The sliding stage of a vehicle lift is a frame of steel channels with a carriage rolling inside it. This part closes each end; 3,000 a year.

Datum: the channels' underside, the stage's centre line and the channels' end faces.

- Inner channels: 60 mm high, ends at 87 to 117 mm either side of centre.
- Front end: must come off, so that the carriage can be rolled in. A cross bar there, 12 mm high, has M6 threads at ±50 mm, 6 mm up.
- Rear end: permanent.
- Sheet cover: 140 mm wide, lies between the channels without touching them, so that the carriage's legs pass beside it. It rests on this part alone, at each end: underside at 60 mm, held by M4 screws at ±55 mm, 17 mm in from the end face.
- Carriage: two legs 6 mm thick, at ±82 mm, from 14 mm to at least 54 mm up. After the power is cut it may coast into either end, about 220 kg at 40 mm/s.
- Damp, salt.

One plate can serve both ends if it takes screws as well as welds. It has two 6.6 mm clearance holes at ±50 mm for the front cross bar. At the rear the same plate is welded to the channels and the holes stay empty.

The blow is small: 220 kg at 40 mm/s is 0.2 J. A 5 mm S235 plate takes it, and it is thick enough to weld to. The plate is 234 mm wide, out to the channels' backs, and runs from 5 mm below datum to 48 mm above it, so each carriage leg meets it over 34 mm of height.

The cover needs threads behind the plate. Two 20 mm wide tabs rise from the top edge and bend inward, with their upper faces at 60 mm, right under the cover. Each is tapped M4, and 5 mm of thickness gives seven threads. Outline and tabs are one laser-cut blank, bent with a 5 mm inside radius.

CAD program (OpenSCAD, mm):

```openscad
// End plate. Origin on the inner face, level with the channels' underside; two tabs carry the cover.

$fn = 96;

SIDES = [-1, 1];
CLEAR_6 = 6.6;
BEAM_X = 117;
BEAM_H = 60;
TIE_T = 12;
TIE_SCREW_X = 50;
COVER_SCREW = [55, 17];
END_T = 5;

t = END_T;

function arc(c, r, from, to, n = $fn / 4) =
    [for (i = [0:n]) let (a = from + (to - from) * i / n) c + r * [cos(a), sin(a)]];

module tab() {
    bend = [t, BEAM_H - 2 * t];
    rotate([90, 0, 90])
        linear_extrude(20, center = true)
            polygon(concat(
                [[-t, 40]],
                arc(bend, 2 * t, 180, 90),
                [[28, BEAM_H], [28, BEAM_H - t]],
                arc(bend, t, 90, 180),
                [[0, 40]]
            ));
}

module cover_holes() {
    for (s = SIDES)
        translate([s * COVER_SCREW[0], COVER_SCREW[1], 0])
            cylinder(d = 4, h = BEAM_H + 1);
}

module tie_holes() {
    for (s = SIDES)
        translate([s * TIE_SCREW_X, 0, TIE_T / 2])
            rotate([90, 0, 0])
                cylinder(d = CLEAR_6, h = 4 * t, center = true);
}

difference() {
    union() {
        translate([-BEAM_X, -t, -5])
            cube([2 * BEAM_X, t, BEAM_H - 7]);
        for (s = SIDES)
            translate([s * COVER_SCREW[0], 0, 0])
                tab();
    }
    cover_holes();
    tie_holes();
}
```
